Please design the rotating end plate of a drone's outrunner motor. It hangs at the bottom, links magnet ring, shaft and propeller, and turns at up to 5,500 rpm with 1.5 N m and 52 N of upward thrust.

Depths are from the lower bearing's inner ring, 8 mm bore and 10.6 mm outside, which takes the thrust. The magnet ring is 71 mm outside and 68.4 mm inside; its lower edge is at 1 mm, and the magnets inside it start 2.5 mm above that edge. The coils hang to 1.3 mm, out to a radius of 28 mm. The 8 mm shaft comes in from below and has a 10 mm head, 1.2 mm thick, with its shoulder at 5 mm.

The propeller's hub bolts on underneath with two M4 screws, 19 mm either side of the axis, reaching 3.9 mm in. It centres on a pilot 10.94 mm across and 1 mm high. At full speed each blade, 33 g centred 108 mm from the axis, pulls outward at its screw with 1.2 kN.

Rain gets in and must get out. 400 a year.

Magnets and shaft must run on one axis, so I turn the bell from bar and cut the ring's seat and the shaft's bore in one chucking. I choose 7075 because the threads are short and carry the propeller.

A boss 10.2 mm across touches the bearing's inner ring only. From there the floor drops to 2.5 mm depth, 1.2 mm clear of the coils, and is 5 mm thick, enough for the 3.9 mm of screw. At the rim a short spigot centres the magnet ring, which is bonded; 1.5 N m at 34 mm is only 44 N round the joint.

Below, an 11 mm recess, 2.5 mm deep, takes the shaft's head and then the hub's pilot.

Six 16 mm holes drain the bell, let air in and save weight. They aren't evenly spaced: two spokes over 13 mm wide remain where the M4 threads are. If the floor took a blade's whole 1.2 kN at its underside, such a spoke, of which the thread leaves 10.2 x 5 mm, would see 24 MPa of pull and 71 MPa of bending: 95 MPa, where 7075-T6 yields at about 460 MPa. The outer edge is chamfered, and the part is anodised.

The part in CadQuery (millimetres):

```python
"""Motor bell, the right way up. Heights are from the top of the motor: the lower bearing's inner ring ends at -22, and the brief's depths count down from there."""

import math

import cadquery as cq

MOTOR_D = 71
RING_Z = (-10, -23)
BELL_Z = -29.5
RING_BORE = 68.4
SHAFT_D = 8
BEARING_Z = (-9, -22)
BELL_FLOOR, BELL_HOLE, BELL_HOLE_R, BELL_HOLE_ANGLES, PILOT_D = -24.5, 16, 22, (42, 90, 138, 222, 270, 318), 11
PIVOT_R = 19
BELL_OUTSIDE = [(5.1, BEARING_Z[1]), (5.1, BELL_FLOOR), (33, BELL_FLOOR), (33, -21.5), (RING_BORE / 2 - 0.02, -21.5), (RING_BORE / 2 - 0.02, RING_Z[1]), (MOTOR_D / 2, RING_Z[1]), (MOTOR_D / 2, -26), (32.5, BELL_Z)]
BELL_INSIDE = [(PILOT_D / 2, BELL_Z), (PILOT_D / 2, BELL_Z + 2.5), (SHAFT_D / 2 + 0.3, BELL_Z + 2.5), (SHAFT_D / 2 - 0.015, BELL_Z + 2.8), (SHAFT_D / 2 - 0.015, BEARING_Z[1])]

hole_places = [
    (BELL_HOLE_R * math.cos(math.radians(turn)), BELL_HOLE_R * math.sin(math.radians(turn)))
    for turn in BELL_HOLE_ANGLES
]

bell = (
    cq.Workplane("XZ")
    .polyline([*BELL_OUTSIDE, *BELL_INSIDE])
    .close()
    .revolve(360, (0, 0), (0, 1))
    .copyWorkplane(cq.Workplane("XY", origin=(0, 0, BELL_Z)))
    .pushPoints(hole_places)
    .circle(BELL_HOLE / 2)
    .cutBlind(BELL_FLOOR - BELL_Z)
    .pushPoints([(PIVOT_R, 0), (-PIVOT_R, 0)])
    .circle(4 / 2)
    .cutBlind(BELL_FLOOR - BELL_Z)
)

result = bell
```
